- One ring is needed a year, to hold the outer race of a robot turret's crossed roller bearing up against its seat in a drum.
- Datum: the turret axis and the race's lower face.
- Race: 160 mm outside, 138 mm inside. The inner race beside it, 132 mm across at its face, turns.
- Drum: its underside round the race lies 0.2 mm above the datum. Below that, its bore is 196 mm.
- Twelve M6 screws come down through the drum on a 178 mm circle, the first at 15°. Their tips end 8 mm below the datum.
- Free height below the datum: 29 mm.
- Load: about 200 N of hanging weight, and 190 N m of tilting torque.
- Surroundings: greased and sealed from above.

The turret's weight hangs on this ring, but the load per screw is modest. Tilting gives 4 × 190/(12 × 0.178) = 356 N at the worst screw, and the weight adds 17 N.

A flat ring, laser cut from 10 mm S235, is enough. The screws arrive from above, so the ring itself carries the twelve M6 threads, with 8 mm engaged. No nuts have to be held inside the drum.

The outside is 194 mm, which drops into the 196 mm bore with 1 mm all round. The bore is 143 mm. It covers 8.5 mm of the race's face and stays 5.5 mm clear of the turning inner race.

The ring has no step. The 0.2 mm gap to the drum means that the screws pull it onto the race and not onto the drum. It is blackened.

CAD program (build123d, mm):

```python
"""Outer clamp ring. z = 0 is its underside; its top, at z = 10, bears on the race's lower face."""

import math
from build123d import *

def circle(d, count, start=0):
    """Points evenly spaced on a pitch circle."""
    return [polar(d / 2, start + 360 * k / count) for k in range(count)]


def polar(r, angle):
    return r * math.cos(math.radians(angle)), r * math.sin(math.radians(angle))


RING_T = 10
OUTER_RING = (143, 194)
OUTER_SCREWS = circle(178, 12, 15)
FROM_BASE = (Align.CENTER, Align.CENTER, Align.MIN)
FROM_TOP = (Align.CENTER, Align.CENTER, Align.MAX)


def above(points, z):
    """Places on a face that looks up."""
    return [Pos(x, y, z) for x, y in points]


def holes(places, d, depth):
    with Locations(*places):
        Cylinder(d / 2, depth, align=FROM_TOP, mode=Mode.SUBTRACT)


sizes = OUTER_RING
screws = OUTER_SCREWS
hole = 6

with BuildPart() as part:
    Cylinder(sizes[1] / 2, RING_T, align=FROM_BASE)
    holes(above([(0, 0)], RING_T), sizes[0], RING_T)
    holes(above(screws, RING_T), hole, RING_T)

result = part.part
```
